In a plate gripper, a tension spring pulls each finger's slide shut. Its moving hook needs an anchor on the slide.

- Slide: aluminium, 3.5 mm thick at this spot, with a 2.5 mm hole through it. A guide block lies flat on its far side, so nothing may stand out there.
- Spring: 0.9 mm wire, 9 mm outside diameter. Its axis runs parallel to the slide's near face, 5.2 mm from it.
- Pull: 8 to 15 N along that axis, changing with every grip.
- The hook must not wander along the anchor or slip off, and is put on by hand.
- The anchor stays in the slide for life.
- Two per gripper, 300 a year.

A pressed-in pin is the smallest anchor for 15 N. Its stub is 2.53 mm in diameter, a press fit in the 2.5 mm hole, and 3.5 mm long, so it ends flush under the guide block. The body is 3 mm thick, and its shoulder sets the depth.

The spring pulls 5.2 mm from the slide, and the stub's root is the weakest loaded section: 15 × 5.2 / 1.59 mm³ = 49 MPa. That is low for stainless 303, also under changing load.

A groove 1.1 mm wide and 0.6 mm deep holds the 0.9 mm wire at the right distance, which leaves 0.7 mm between coils and slide. The groove's 1.8 mm core sees almost no bending, since only the tip lies beyond it. The pin ends 2 mm past the groove's middle, short enough to slip the hook over. Everything is turned from bar in one chucking.

The part in CadQuery (millimetres):

```python
"""Spring pin."""

import cadquery as cq

PRESS = 0.03
SLIDE_PAD_T = 3.5
SPRING_DROP = 8.7
SPRING_PIN_D = 3
SPRING_PIN_STUB = 2.5
HOOK_GROOVE = (0.6, 1.1)


def turned(*profile):
    """A body of revolution about z from points (radius, z)."""
    return cq.Workplane("XZ").polyline(profile).close().revolve(360, (0, 0), (0, 1))


def grooved(d, z):
    """Points of a groove for a spring's hook, downward."""
    floor, half = d / 2 - HOOK_GROOVE[0], HOOK_GROOVE[1] / 2
    return [(d / 2, z + half), (floor, z + half), (floor, z - half), (d / 2, z - half)]


def spring_pin_profile():
    r, s, z = SPRING_PIN_D / 2, (SPRING_PIN_STUB + PRESS) / 2, SLIDE_PAD_T - SPRING_DROP
    return [(0, 3.5), (s - 0.3, 3.5), (s, 3.2), (s, 0), (r, 0), *grooved(SPRING_PIN_D, z), (r, z - 2), (0, z - 2)]


result = turned(*spring_pin_profile())
```
